Behind a servo motor's winding lies a round circuit board with 24 live solder joints, at up to 480 V. Power leads run above it, round a brake. Design the insulating piece that keeps these apart. z runs rearward from the board; angles from +x toward the top.

- Board 116 mm across; housing bore 118 mm. Solder tips stand 1 mm high.
- Brake: 72 mm across, on the axis. The rear shield's face is at z 31.5.
- Phase header on the board: 8 x 22 mm, radius 45, -15°.
- Two small headers, 4.5 x 6 x 9 mm, must be held at radius 42.5, at 123° and 300°, tops at z 38.5, their wires coming from below. The shield is open round them.
- Sensor wires, with reinforced insulation, come up past the board's edge at 123°.
- An 8 mm bundle of leads is tied down at radius 50, 33°.
- Flame retardant; 6,000 a year.

One moulding in flame-retardant PA6-GF30 does all of it: a floor over the joints, a wall round the brake and two towers for the headers.

The floor is 1.5 mm thick over a 2 mm hollow, so the solder tips have 1 mm to spare. The wall has an inner radius of 38 mm, 2 mm clear of the brake, and ends 0.3 mm short of the shield. With housing and shield it makes a closed channel for the leads.

Each tower has a back of 1.4 mm and two sides of 1.3 mm and rises to z 37.5. The header sits on a ledge inside with its wires running up below it, and the open side lets them in. A seat cut to the header's own 6 mm would squeeze it by 0.03 mm at most, less than the scatter of the moulding, so a pulled plug could lift it out; it would also wipe off any glue. So the seat leaves 0.1 mm on each side, and each header is bonded in with epoxy paste and held down until that has set, before its plug goes on. The header's two flat flanks, 3.1 x 8 mm each, give 50 mm² of bond. Even at 1 MPa, low for epoxy on nylon, that holds 50 N, against some 10 N from a two-pole plug. A window fits round the phase header with 0.2 mm a side and clocks the guard. Two slots take the cable tie, and a notch passes the sensor wires.

Walls lean 0.6° for the mould. The gate lies in a flat on the rim, 1 mm from the bore, so its stub cannot touch.

CAD program (CadQuery, mm):

```python
"""Lead guard. Covers the solder joints and walls the leads off from the brake; with the housing and the rear shield it makes a closed channel.

The part's z = 0 is the board's rear face. Sizes that end in _AT are counted from the motor's flange face instead, 131.5 further forward.
"""

from math import cos, hypot, radians, sin, tan
import cadquery as cq

SHIELD_AT = 163
STACK_AT = 50
DRAFT, CORE_DRAFT = 1.5, 3
LEAD = 0.5  # lead-in chamfers
REAR_BORE = 118
SHEET = 0.5
SHEETS = 128
STACK_L = SHEET * SHEETS
OUTER_CHEEK_H = 15.5
BOARD_AT = STACK_AT + STACK_L + OUTER_CHEEK_H  # the board rests on the winding's insulators
BOARD_T = 2
BOARD_D = 116
BOARD_TOP = BOARD_AT + BOARD_T
PHASE_R = 45
PHASE_ANGLE = -15
PHASE_W = 8
PHASE_L = 22
NOTCH_D = 5  # for the sensor wires, in the rims of board and guard
GUARD_R, GUARD_WALL, GUARD_FLOOR, GUARD_OVER, GUARD_PLAY, GUARD_DRAFT = 38, 2, 1.5, 2, 0.3, 0.6  # the floor lies low, so that the phase header's plug can come in above it through a hole in the housing
TOWER_R = 42.5
TOWER_WALL = 1.4
TOWER_AT = 169
SENSOR_TOWER = 123
BRAKE_TOWER = 300
HEADER = (4.5, 6, 9)
HEADER_R = 0.7
HEADER_PROUD = 1
HEADER_GLUE = 0.1  # on each side of a header, for the epoxy that holds it
GUARD_FILLET, CHANNEL_R = TOWER_WALL / 2, 1.2  # where towers, wall and floor meet, and in the wire channel of a tower
GATE_SUNK = 0.7  # keeps the gate's vestige, 0.5 at most, off the housing's bore
BUNDLE_R, BUNDLE_ANGLE, BUNDLE_D, STRAP_W, STRAP_T = 50, 33, 8, 2.5, 1  # the power leads are tied to the floor here


def polar(r, angle):
    return r * cos(radians(angle)), r * sin(radians(angle))


def slope(angle):
    return tan(radians(angle))


def place(r, angle):
    """A location at radius r, turned to face outward."""
    return cq.Location((*polar(r, angle), 0), (0, 0, 1), angle)


def rounded(width, height, r, x=0):
    """A rectangle with rounded corners, its middle at (x, 0)."""
    return cq.Sketch().push([(x, 0)]).rect(width, height).reset().vertices().fillet(r).reset()


def drafted(outline, start, end, angle):
    """A body from level start up (or down) to level end, narrowing by the draft angle; outline(inset) gives its sketch."""
    narrow = outline(abs(end - start) * slope(angle)).moved(cq.Location((0, 0, end - start)))
    return cq.Workplane("XY", origin=(0, 0, start)).placeSketch(outline(0), narrow).loft(ruled=True)


TOWERS = [place(TOWER_R, angle) for angle in (SENSOR_TOWER, BRAKE_TOWER)]


def tower_outline(grow=0):
    """A tower of the lead guard, about the middle of its header: a wall behind it and one on each side"""
    return rounded(HEADER[0] + TOWER_WALL + 2 * grow, HEADER[1] + 2 * TOWER_WALL + 2 * grow, 0.6 + grow, -TOWER_WALL / 2)


NOTCH_PLACE = polar(BOARD_D / 2, SENSOR_TOWER)
GUARD_TOP, GUARD_H, GUARD_RIM = GUARD_OVER + GUARD_FLOOR, SHIELD_AT - GUARD_PLAY - BOARD_TOP, REAR_BORE / 2 - GUARD_PLAY
HEADER_AT = TOWER_AT + HEADER_PROUD - HEADER[2]


def guard_disc(height, angle, inset=0):
    """Round, with a flat on -x in which the gate lies."""
    r, flat, shift = GUARD_RIM - inset, GATE_SUNK + inset - GUARD_RIM, height * slope(angle)
    beyond = -GUARD_RIM - 1
    gate = (
        cq.Workplane("XZ")
        .polyline([(beyond, 0), (flat, 0), (flat + shift, height), (beyond, height)])
        .close()
        .extrude(GUARD_RIM / 2, both=True)
    )
    return cq.Workplane(obj=cq.Solid.makeCone(r, r - shift, height)).cut(gate)


def solder_room():
    """The hollow under the guard's floor."""
    r = GUARD_R + GUARD_WALL - 0.2
    return (
        guard_disc(GUARD_OVER, CORE_DRAFT, GUARD_FLOOR)
        .cut(cq.Workplane(obj=cq.Solid.makeCone(r, r + GUARD_OVER * slope(CORE_DRAFT), GUARD_OVER)))
        .faces(">Z")
        .edges()
        .fillet(GUARD_FILLET)
    )


lean, top, ledge = (GUARD_H - GUARD_TOP) * slope(GUARD_DRAFT), TOWER_AT - BOARD_TOP, HEADER_AT - BOARD_TOP
back, half, wall = -HEADER[0] / 2, HEADER[1] / 2, GUARD_R + GUARD_WALL
foot = (top - GUARD_TOP) * slope(GUARD_DRAFT)  # what a tower gains on each side down to the floor


def plan(inset=0):
    """The wall, with both towers blended into it."""
    r = wall - inset
    return (
        cq.Sketch()
        .circle(r)
        .push(TOWERS)
        .face(tower_outline(foot - inset))
        .reset()
        .clean()
        .vertices()
        .filter(lambda v: abs(hypot(v.X, v.Y) - r) < 0.01 and abs(v.Y) > 1)  # not the circle's own start
        .fillet(GUARD_FILLET + inset)
        .reset()
    )


tower = (
    drafted(lambda inset: tower_outline(foot - inset), GUARD_TOP, top, GUARD_DRAFT)
    .faces(">Z")
    .edges()
    .chamfer(LEAD)
)

# the seat of the header, and under its ledge the way of the wires
seat = drafted(
    lambda inset: rounded(2 * half - back - 2 * inset, 2 * (half + HEADER_GLUE - inset), HEADER_R - inset, half + back / 2),
    top, ledge, 0.1,
)
way = drafted(
    lambda inset: rounded(2 * half - back - 2 * inset, 2 * (half - 0.5 - inset), CHANNEL_R - inset, half + back / 2),
    ledge, GUARD_TOP, GUARD_DRAFT,
)
channel = seat.union(way)

guard = drafted(plan, GUARD_TOP, GUARD_H, GUARD_DRAFT)
for location in TOWERS:
    guard = guard.union(cq.Workplane(obj=tower.val().moved(location)))
    guard = guard.cut(cq.Workplane(obj=channel.val().moved(location)))
guard = (
    guard.union(guard_disc(GUARD_TOP, DRAFT))
    .faces("|Z")
    .filter(lambda f: abs(f.Center().z - GUARD_TOP) < LEAD)
    .edges()
    .fillet(GUARD_FILLET)
    .cut(solder_room())
)

bore = (
    cq.Workplane("XZ")
    .polyline([(0, 0), (GUARD_R, 0), (GUARD_R + lean, GUARD_H - 3 * LEAD), (GUARD_R + lean + LEAD, GUARD_H), (0, GUARD_H)])
    .close()
    .revolve(360, (0, 0, 0), (0, 1, 0))
)

openings = (
    cq.Sketch()
    .push([place(PHASE_R, PHASE_ANGLE)])  # fits round the phase header, which clocks the guard
    .face(rounded(PHASE_W + 0.4, PHASE_L + 0.4, 0.5))
    .reset()
    .push([place(BUNDLE_R + side * (BUNDLE_D / 2 + STRAP_T), BUNDLE_ANGLE) for side in (1, -1)])
    .face(rounded(2 * STRAP_T, STRAP_W + 1, 0.4))
    .reset()
    .push([NOTCH_PLACE])
    .circle(NOTCH_D / 2)
    .reset()
)

result = guard.cut(bore).cut(cq.Workplane("XY").placeSketch(openings).extrude(GUARD_TOP))
```
